Needed: 100,000 a year of the lower shell of a quadcopter's arm, which also covers the gears and stands on the floor.

- Datum: rotor axis; x outward, z up from the joint with the upper shell (mm).
- Upper shell: about 12 wide near the pod and 17 at the root. Screw bosses, 3.6 across, end at z −1.2 at (−52, ±3.9) and (−21, 0) and take 1.7 × 5 pan-head screws from below. A hook at x 9.6 to 10.6, 3.8 wide, reaches down to z −16.1, with a 0.5 barb facing outward that catches at z −14.5. At the root the roof's underside is at z 3.3; the roof is clamped there between the fuselage and this part.
- Gears: a wheel of radius 9.2 down to z −10.2; a 3.5 mm pinion at x −10.38 down to z −10.7. The 8 mm motor above it has its face at z −7.8 and must not drop. The upper shell cradles it on the gear's side down to z −7.4, which sets the mesh.
- Fuselage: two 2 × 8 screws come from above at (−69.8, 3.9) and (−76.8, −3.9), heads seated at z 6. They carry the arm. The battery bay begins 2.8 inboard of the line through them.
- Light lens: 14 × 5, at x −37, shining down. Its 16 × 6.8 flange rests at z −3.9.
- Floor: z −27.8 at x 15.8. A landing puts 60 N there.

The landing load enters at the foot and leaves through two screws 89 mm inboard, so leg, gear cover and screw bosses are one ABS injection moulding. The wheel fills the pod and leaves no room for screws there. The upper shell's hook catches a ledge inside the leg instead, with 0.2 mm of play, and three screws close the rest.

The leg is a channel, open toward the fuselage and at its foot, so that it draws downward from the mould, and 7.7 mm wide at the foot. Two ribs lead from the motor's lobe to the nearest screw and carry knocks inward.

At the root, two 4.6 mm bosses, tied to each other and to the flanks, give the long screws 5.3 mm of depth.

Three ledges stop the motor 0.25 mm below its seat, and two crush ribs press its front end toward the gear. The pinion runs in a 4.4 mm hole in the floor. Two pips underneath mark the hand.

The part in build123d (millimetres):

```python
"""Arm bottom B."""

import functools
import math
from build123d import *

WALL = 1.1
THIN = 0.95
DRAFT = 0.6
SLOPE = math.tan(math.radians(DRAFT))
CLEAR = 1.9
BOSS = 3.6
COUNTERBORE = 3.7
TOWER = 5.6
ROTOR_PITCH = 142.5
ARM_ANGLE, ARM_DROOP = 42, 2  # to the cross axis; each rotor leans outward by the droop
ARM_Z = 28.3  # height of the arm's widest line at the rotor axis
ARM_END_X = 14.3
ROOT_SCREW_X, ROOT_SCREW_PITCH = 16.8, 10.4  # two screws, one behind the other, draw each arm up into its socket
ROOT_SCREW = (8, 2, 1.66, 1.6, 3.8)  # thread-forming: length, diameter, height of the head, point, head
ROOT_PILOT = 1.6
ROOT_BOSS = 4.6
NEST, NEST_D, LEAD_IN = 0.6, BOSS + 0.2, 0.3  # how a boss sits in its mate
ARM_ROWS = [(-86, 8.9, 4.4, 7.4), (-6, 5.9, 4.4, 4.5)]  # x, half width, height over and under the seam
ARM_R, ARM_LEAN = 3.2, 9  # corner radius; lean of the flanks
ARM_FLARE = [(-18, -0.06), (-15, 0.2), (-12, 0.5), (-10.2, 0.95), (-8.4, 1.9), (-6.5, 1.9)]  # the blend into the pod: x, proud of the arm
POD_R, POD_FOOT_R, POD_SHOULDER_R, RING_R = 11.6, 10.8, 11.1, 9.6
POD_BOTTOM, POD_SEAM, POD_SHOULDER, RING_TOP, BOSS_TOP = -11.5, -7.4, 6.6, 11, 12.4
LOBE_R, LOBE_TOP, LOBE_FLARE = 5.15, 10.3, 18
TAB_R, TAB_TOP = 12, -6.3  # the leg's root stands proud of the pod
FOOT_X, FOOT_HALF, LEG_HALF = 15.8, 3.8, 4.9
LEG_BACK, HEEL_X = [(1.4, POD_BOTTOM + 0.5), (5.2, -18.8), (7, -18.8)], 11.4  # free edge of the leg's cheeks, and where it meets the floor
LEG_R = 1.3  # at the cheeks' step and heel
POD_ROOM_R = 9.8
SPLIT_X = (-9.3, -8.9)  # where the lobe's cover meets the pod, at the arm's seam and at the pod's
POD_FLOOR = POD_BOTTOM + THIN
HOOK_X = (9.55, 10.6)
HOOK_HALF = 1.9
HOOK_Z = -14.5
HOOK_BITE = 0.5
HOOK_PLAY = 0.2  # between its barb and the cover's ledge
MARK_X, MARK_D, MARK_H, MARK_PITCH = -26, 1.4, 0.35, 2.2  # one pip under each arm and blade of hand A, two for hand B
ARM_SCREWS, ARM_SEAT = [(-52, 3.9), (-52, -3.9), (-21, 0)], -2.3
ROOT_X = (ROOT_SCREW_X - ROTOR_PITCH / 2) / math.cos(math.radians(ARM_ANGLE))
ARM_TOP = ARM_ROWS[0][2]
LIGHT_X = -37
LIGHT = (14, 5)
LIGHT_SEAT = -3.9
MODULE = 0.3
PINION_TEETH = 9
GEAR_TEETH = 60
MESH_PLAY = 0.03  # added to the centre distance
MOTOR_X = -MODULE * (PINION_TEETH + GEAR_TEETH) / 2 - MESH_PLAY
MOTOR_D = 8
MOTOR_FACE = -7.8
MOTOR_PLAY = 0.25
MOTOR_VENT = 4.4
COVER_RIB = 148
COVER_RIB_TOP = -4.4
RIB_GRIP = 0.08
RIB_D = 0.8


def pin(d, z0, z1, at=(0, 0), draft=DRAFT):
    """A round pin or hole, d across at z0, that narrows by its draft toward z1."""
    plane = Plane((*at, z0), x_dir=(1, 0, 0), z_dir=(0, 0, z1 - z0))
    if not draft:
        return Solid.make_cylinder(d / 2, abs(z1 - z0), plane)
    return Solid.make_cone(d / 2, d / 2 - abs(z1 - z0) * math.tan(math.radians(draft)), abs(z1 - z0), plane)


def rib(xs, ys, z0, z1, draft=DRAFT, r=0):
    """A block, xs by ys at z0, that narrows by its draft toward z1."""
    with BuildPart() as block:
        with BuildSketch(Plane.XY.offset(z0)):
            with Locations((sum(xs) / 2, sum(ys) / 2)):
                Rectangle(abs(xs[1] - xs[0]), abs(ys[1] - ys[0]))
            if r:
                fillet(vertices(), r)
        extrude(amount=z1 - z0, taper=draft)
    return block.part


def slab(plane, points, half):
    """A polygon on a plane, drawn out to both sides."""
    with BuildPart() as block:
        with BuildSketch(plane):
            with BuildLine():
                Polyline(*points, close=True)
            make_face()
        extrude(amount=half, both=True)
    return block.part


def arm_depth(x):
    """How far the arm's underside lies beneath its seam."""
    (x0, _, _, low0), (x1, _, _, low1) = ARM_ROWS
    return low0 + (low1 - low0) * (x - x0) / (x1 - x0)


@functools.cache
def beam(side, inset=0.0, past=0.0):
    """The arm above (1) or below (-1) its seam, so far inside its skin, and reaching so far past the seam."""
    wires = []
    for x, half, high, low in ARM_ROWS:
        top, lean = (high if side > 0 else low) - inset, math.tan(math.radians(ARM_LEAN))
        flank = [(half - inset, -past), (half - inset, 0)] if past else [(half - inset, 0)]
        flank = [(y + SLOPE * -z, z) for y, z in flank] + [(half - inset - top * lean, top)]
        with BuildSketch(Plane.YZ.offset(x)) as section:
            Polygon(*[(side * y, side * z) for y, z in flank + [(-y, z) for y, z in flank[::-1]]], align=None)
            fillet([v for v in vertices() if side * v.Y > top - 0.01], ARM_R - inset)
        wires.append(section.sketch.face().outer_wire())
    return Solid.make_loft(wires, ruled=True)


def swelling(side, stations):
    """A blend on one side of the arm's seam, through sections on the given planes that stand so far proud of the arm."""
    cuts = [(beam(side, -proud) & Face.make_rect(60, 60, plane)).face().outer_wire() for plane, proud in stations]
    return Solid.make_loft(cuts)


@functools.cache
def flare(side):
    return swelling(side, [(Plane.YZ.offset(x), proud) for x, proud in ARM_FLARE])


def lobe(z0, z1, r=LOBE_R):
    """The bulge round the motor, which flares into the pod."""
    flare = math.radians(LOBE_FLARE)
    touch = (MOTOR_X - r * math.sin(flare), r * math.cos(flare))
    end = (-5.8, touch[1] + (-5.8 - touch[0]) * math.tan(flare))
    with BuildPart() as bulge:
        with BuildSketch(Plane.XY.offset(z0)):
            with BuildLine():
                ThreePointArc(touch, (MOTOR_X - r, 0), (touch[0], -touch[1]))
                Polyline(touch, end, (end[0], -end[1]), (touch[0], -touch[1]))
            make_face()
        extrude(amount=abs(z1 - z0), dir=(0, 0, z1 - z0), taper=DRAFT)
    return bulge.part


@functools.cache
def pod():
    """The barrel round the gear, with its stepped ring and dished top."""
    with BuildPart() as barrel:
        with BuildSketch(Plane.XZ):
            with BuildLine():
                Polyline((0, BOSS_TOP), (0, POD_BOTTOM), (POD_FOOT_R - 0.6, POD_BOTTOM), (POD_FOOT_R - 0.1, POD_BOTTOM + 0.5), (POD_FOOT_R, POD_SEAM))
                ThreePointArc((POD_FOOT_R, POD_SEAM), (POD_R - 0.25, POD_SEAM / 2), (POD_R, 0))
                ThreePointArc((POD_R, 0), (POD_R - 0.15, 2.9), (POD_SHOULDER_R, POD_SHOULDER - 0.8))
                RadiusArc((POD_SHOULDER_R, POD_SHOULDER - 0.8), (POD_SHOULDER_R - 0.9, POD_SHOULDER), -0.95)
                Polyline((POD_SHOULDER_R - 0.9, POD_SHOULDER), (RING_R, POD_SHOULDER), (RING_R - 0.1, RING_TOP), (RING_R - 1, RING_TOP),
                         (RING_R - 1.1, LOBE_TOP + 0.1), (4.2, RING_TOP), (3.1, RING_TOP + 0.5), (2.9, BOSS_TOP), (0, BOSS_TOP))
            make_face()
        revolve(axis=Axis.Z)
    return barrel.part.rotate(Axis.Z, 180)


def floor_z(x):
    """Where the floor lies under the drooping arm."""
    return -ARM_Z / math.cos(math.radians(ARM_DROOP)) + x * math.tan(math.radians(ARM_DROOP))


LEG_ROWS = [(TAB_TOP, TAB_R - 0.06, LEG_HALF + 0.06), (POD_BOTTOM, TAB_R, LEG_HALF), (floor_z(FOOT_X) - 1, FOOT_X + 0.2, FOOT_HALF)]  # z, front, half width


def leg_body(inset=0.0, half=None):
    """The leg and its root on the pod as one solid, so far inside its face; with half, that wide throughout."""
    wires = []
    for z, front, width in LEG_ROWS:
        width, r = half or width - inset, TAB_R - inset
        corner = front - TAB_R + math.sqrt(r * r - width * width)
        with BuildLine(Plane.XY.offset(z)) as section:
            ThreePointArc((corner, -width), (front - inset, 0), (corner, width))
            Polyline((corner, width), (0, width), (0, -width), (corner, -width))
        wires.append(section.wire())
    return Solid.make_loft(wires, ruled=True)


def leg():
    """A channel that is open toward the fuselage, with stepped cheeks."""
    far, inner = FOOT_X + 2, FOOT_HALF - WALL
    with BuildPart() as channel:
        add(leg_body())
        with BuildSketch(Plane.XZ):
            Polygon((far, TAB_TOP + 1), (8, TAB_TOP + 1), (8, LEG_BACK[0][1]), *LEG_BACK, (HEEL_X, floor_z(HEEL_X)), (far, floor_z(far)), align=None)
            fillet([v for v in vertices() if round(v.X, 2) in (LEG_BACK[1][0], HEEL_X)], LEG_R)
        extrude(amount=8, both=True, mode=Mode.INTERSECT)
        room = slab(Plane.YZ, [(inner - 0.2, POD_BOTTOM - 0.01), (0.2 - inner, POD_BOTTOM - 0.01), (-inner, -30), (inner, -30)], 20)
        add(room & leg_body(1.2, LEG_HALF), mode=Mode.SUBTRACT)
    return channel.part


def nest(z, at, way=1):
    """The seat for the tip of a boss, with its lead-in."""
    return [pin(NEST_D, z, z + 2 * way, at, 0), pin(NEST_D + LEAD_IN, z + NEST * way, z + (NEST - LEAD_IN) * way, at, 27)]


def root_screws(hand):
    """In the arm's frame; they stand in a line along the fuselage."""
    return [tuple(Vector(ROOT_X, 0) + Vector(0, side * ROOT_SCREW_PITCH / 2).rotate(Axis.Z, hand * ARM_ANGLE))[:2] for side in (1, -1)]


def pod_side(less=0.0):
    """What belongs to the arm's top: all above its seam, and the pod's barrel down to the cover."""
    return slab(Plane.XZ, [(-100, -less), (SPLIT_X[0] - less, -less), (SPLIT_X[1] - less, POD_SEAM - less), (40, POD_SEAM - less), (40, 40), (-100, 40)], 40)


def arm_end(hand):
    """Cuts the root off along the battery bay."""
    reach = ARM_END_X - ROTOR_PITCH / 2
    return slab(Plane.XZ, [(reach, 0), (reach + 0.5, 10), (reach - 30, 10), (reach - 30, -10), (reach + 0.5, -10)], 90).rotate(Axis.Z, hand * ARM_ANGLE)


def about_motor(shape, angle):
    return Pos(MOTOR_X, 0, 0) * Rot(0, 0, angle) * shape


def motor_rib(angle, z0, z1):
    """A crush rib along the motor's can, which enters over its tapered end at z1."""
    at, way = ((MOTOR_D - RIB_GRIP) / 2 + RIB_D / 2, 0), math.copysign(0.6, z1 - z0)
    return about_motor(pin(RIB_D, z0, z1 - way, at, 0) + pin(RIB_D, z1 - way, z1, at, 20), angle)


def hook_slot(more=0.0):
    """The hook's way through the cover, with room to spring back."""
    half = HOOK_HALF + 0.15 + more
    return rib((HOOK_X[0] - HOOK_BITE - 0.25 - more, HOOK_X[1] + 0.1 + more), (-half, half), TAB_TOP + 0.5, HOOK_Z - 0.1)


def hand_marks(hand, x, y, z0, z1):
    return [pin(MARK_D + 2 * abs(z1 - z0) * math.tan(math.radians(10)), z0, z1, (x - n * MARK_PITCH, y), 10) for n in range(1 if hand > 0 else 2)]


@functools.cache
def arm_bottom_blank():
    inside = beam(-1, WALL / 2, 1)
    with BuildPart() as bottom:
        add(pod() - pod_side())
        add(lobe(0, POD_BOTTOM) - pod_side())
        add([beam(-1) - pod_side(), flare(-1) - pod_side()])
        add(leg() - pin(2 * POD_FOOT_R + 0.5, TAB_TOP + 1, POD_SEAM))
        add(rib((HOOK_X[1] - 0.3, 14), (-3, 3), POD_BOTTOM + 0.2, HOOK_Z + HOOK_PLAY) & leg_body(0.6))  # the hook catches under this ledge
        add(pin(2 * POD_ROOM_R + 0.1, 1, POD_FLOOR), mode=Mode.SUBTRACT)
        add(lobe(1, POD_FLOOR, LOBE_R - THIN), mode=Mode.SUBTRACT)
        add(beam(-1, WALL, 1), mode=Mode.SUBTRACT)
        add([hook_slot(), pin(MOTOR_VENT, POD_FLOOR, POD_BOTTOM, (MOTOR_X, 0))], mode=Mode.SUBTRACT)
        for angle in (115, 180, 245):  # ledges that stop the motor
            add(about_motor(rib((2.8, 4.6), (-0.5, 0.5), POD_FLOOR, MOTOR_FACE - MOTOR_PLAY), angle))
        add([motor_rib(side * COVER_RIB, POD_FLOOR, COVER_RIB_TOP) for side in (1, -1)])  # press its front end into the cradle
        for y in (-1.6, 1.6):  # carry a knock on the leg to the nearest screw
            add(rib((ARM_SCREWS[2][0], MOTOR_X - MOTOR_D / 2 - 0.3), (y - 0.6, y + 0.6), -6, -0.2) & inside)
        for at in ARM_SCREWS:
            add(pin(TOWER + 0.4, -8, ARM_SEAT + WALL + NEST, at) & inside)
            add(pin(COUNTERBORE + 0.1, -8, ARM_SEAT, at), mode=Mode.SUBTRACT)
            add(pin(CLEAR, ARM_SEAT, ARM_SEAT + WALL, at, 0), mode=Mode.SUBTRACT)
            add(nest(ARM_SEAT + WALL, at), mode=Mode.SUBTRACT)
        length, width = LIGHT
        add(rib((LIGHT_X - length / 2 - 1.2, LIGHT_X + length / 2 + 1.2), (-width / 2 - 1.1, width / 2 + 1.1), -7, LIGHT_SEAT, r=3) & inside)  # seat of the lens
        add(rib((LIGHT_X - length / 2 - 0.1, LIGHT_X + length / 2 + 0.1), (-width / 2 - 0.1, width / 2 + 0.1), LIGHT_SEAT, -8, 0, 2.1), mode=Mode.SUBTRACT)
    return bottom.part


hand = -1

screws, inside = root_screws(hand), beam(-1, WALL / 2, 4)
with BuildPart() as bottom:
    add(arm_bottom_blank())
    add((Pos(ROOT_X, 0, 0) * Rot(0, 0, hand * ARM_ANGLE) * rib((-0.55, 0.55), (-15, 15), -8, -0.2)) & inside)
    for at in screws:
        add(pin(ROOT_BOSS, -8, ARM_TOP - WALL, at) & inside)
        add(pin(ROOT_PILOT + 0.06, ARM_TOP - WALL, ARM_TOP - ROOT_SCREW[0] - 1.5, at), mode=Mode.SUBTRACT)
    add(arm_end(hand), mode=Mode.SUBTRACT)
    add(hand_marks(hand, MARK_X, 0, 0.5 - arm_depth(MARK_X), -arm_depth(MARK_X) - MARK_H))

result = bottom.part
```
